Two small coils sit back to back in the nose of a miniature running robot, each on its own upright plate. The bulkhead ties the rear ends of those plates to the decks above and below.

From the bulkhead's centre, y sideways and z up:
- Coil plates: 0.15 mm thick, centred at y = ±0.825, each with a pointed tab 1.0 mm wide at z = 0.
- Decks: 0.15 mm thick, inner faces at z = ±2.45, with slots 1.02 x 0.32 mm centred at y = ±2.2, long side along y.
- Tape lies directly on the upper deck, and a radio module 0.3 mm under the lower one.
- Moving springs: inner faces at y = ±4.25 at rest, swinging up to 0.35 mm inward.
- Two 0.1 mm wires from each coil run through at y = ±1.7 and ±2.1, z = 0.9.

Each coil pushes sideways with 26 mN. Cutting tolerance is ±0.1 mm, and 30 pieces are made a year.

With 26 mN from each coil, strength settles nothing here; clearances do. I cut the bulkhead by laser from 0.15 mm 7075 sheet and anodise it.

It is 6.4 mm wide, so its edges stand at ±3.2 mm and keep 0.7 mm from the springs at their innermost. The four deck tabs end flush with the deck, because a point would stand 0.4 mm beyond it, and so press into the tape above and run 0.1 mm into the radio module below. Tapered edges, 0.1 mm a side, do the leading in instead.

The coil plates' tabs get slots 0.32 mm wide and 1.32 mm long, for the laser's scatter, the coating and a glue line. One 1.1 mm hole on each side takes both wires of a coil. It leaves about 0.4 mm of metal towards the slot and 0.75 mm to the outer edge.

The model, in build123d:

```python
"""Bulkhead, drawn flat about its centre: y sideways is X here, z up is Y, and the thickness rises from Z = 0."""

from build123d import *

SHEET = 0.15
COAT = 0.02  # what anodising takes out of a joint, on tab and slot together
PLAY = 0.15  # for the laser's 0.1, a sheet that is 8% thick and a glue line; a square jig holds the plates while the glue sets
SLOT = SHEET + COAT + PLAY
TAB_PROUD, TAB_POINT, TAB_TIP = 0.05, 0.35, 0.2  # the lead-in of a pointed tab
TAB_TAPER = 0.1  # and of a flush one, on each edge
CROSS_TAB = 0.7
HALF_HEIGHT = 2.45
BULKHEAD_WIDTH = 6.4
BULKHEAD_TAB_Y = 2.2
WIRE_WAY_Y, WIRE_WAY_Z, WIRE_WAY = 1.9, 0.9, 1.1  # holes for the coil leads
COIL_Y = 0.9
COIL_TAB = 1.0
RIGHT, LEFT = SIDES = (-1, 1)
BOTH = (-1, 1)


class Tab(BaseSketchObject):
    """A tab along +Y that passes through one sheet and ends in a point, or tapers and ends flush."""

    def __init__(self, width, rotation=0, pointed=True):
        tip = [(width / 2, SHEET + TAB_PROUD), (TAB_TIP / 2, SHEET + TAB_PROUD + TAB_POINT)]
        half = [(width / 2, 0), *(tip if pointed else [(width / 2 - TAB_TAPER, SHEET)])]
        outline = Wire.make_polygon(half + [(-x, y) for x, y in reversed(half)])
        super().__init__(Face(outline), rotation)


class Slot(SlotOverall):
    """The slot for a tab of that width; its round ends clear the tab's root."""

    def __init__(self, width, rotation=0, opening=SLOT):
        super().__init__(width + opening, opening, rotation=rotation, mode=Mode.SUBTRACT)


def cross_tabs(y, pointed=True):
    """Tabs into both decks; those under the tape and over the radio module end flush."""
    for way in BOTH:
        with Locations([(side * y, way * HALF_HEIGHT) for side in SIDES]):
            Tab(CROSS_TAB, rotation=90 - 90 * way, pointed=pointed)


with BuildPart() as plate:
    with BuildSketch():
        Rectangle(BULKHEAD_WIDTH, 2 * HALF_HEIGHT)
        cross_tabs(BULKHEAD_TAB_Y, pointed=False)
        with GridLocations(2 * COIL_Y - SHEET, 0, 2, 1):
            Slot(COIL_TAB, rotation=90)
        with Locations([(side * WIRE_WAY_Y, WIRE_WAY_Z) for side in SIDES]):
            Circle(WIRE_WAY / 2, mode=Mode.SUBTRACT)
    extrude(amount=SHEET)

result = plate.part
```
